A horn hangs from a motorcycle frame by this one piece. Datum: the horn's axis and the flat rear face of its housing.

- At the axis, a 5.4 mm square with 1 mm corner radii stands 0.8 mm out of the housing; riveting swells it to fill a 5.6 mm hole. It must stop the piece turning. A 15.5 mm washer then clamps it there.
- The frame has an M8 bolt 55 mm from the axis and, on the same line, an M6 stud without a nut at 39 mm.
- The frame's flat lug is 28 mm wide and runs from 30 to 72 mm.
- On the other side of the axis, keep within 16 mm, where a screwdriver needs access.
- The horn weighs at most 150 g. Shock load: 15 N along the axis, at the axis.
- The horn sounds at about 450 Hz, and the frame must not damp it.
- Spray and stone chips.
- Quantity: 500,000 a year.

The piece must be strong enough for the shock yet soft enough to let the horn recoil. A flat strap of tempered spring steel does both, blanked along the grain, tumbled and e-coated.

At 23 x 1 mm it gives 11 N/mm away from the lug (3EI/L³ over the 47 mm to the M8 bolt's washer). Toward the lug it bears on the lug's edge at 30 mm and gives about 31 N/mm. So the horn bounces at about 45 to 75 Hz, far below its note. The weakest section is at the M6 hole, where 16 mm of width is left: 15 N × 39 mm gives about 220 MPa, low for spring steel.

One millimetre is also thicker than the 0.8 mm that the square stands out, so the washer clamps the strap and not the square. The holes are 9 and 7 mm, which leaves 0.5 mm round bolt and stud. At least 6.5 mm of metal remains between the holes and the edges. The strap runs from 10.5 mm behind the axis to 66 mm in front, with 5 mm corners.

The model, in CadQuery:

```python
"""Bracket."""

import cadquery as cq

BRACKET_W, BRACKET_T, BRACKET_R, BRACKET_HEEL, BRACKET_REACH = 23, 1, 5, 10.5, 66
MOUNT_X, MOUNT_D = 55, 9  # clears an M8 bolt, ISO 273
LOCATE_X, LOCATE_D = 39, 7  # clears an M6 bolt, ISO 273
SQUARE_HOLE = 5.6
SQUARE_R = 1


def square(width):
    return cq.Sketch().rect(width, width).vertices().fillet(SQUARE_R).reset()


bracket = (
    cq.Workplane("XY")
    .center((BRACKET_REACH - BRACKET_HEEL) / 2, 0)
    .rect(BRACKET_HEEL + BRACKET_REACH, BRACKET_W)
    .extrude(BRACKET_T)
    .edges("|Z")
    .fillet(BRACKET_R)
)
bracket = bracket.cut(
    cq.Workplane("XY").placeSketch(square(SQUARE_HOLE)).extrude(BRACKET_T)
)
for x, d in (LOCATE_X, LOCATE_D), (MOUNT_X, MOUNT_D):
    bracket = bracket.cut(cq.Workplane("XY").center(x, 0).circle(d / 2).extrude(BRACKET_T))

result = bracket
```
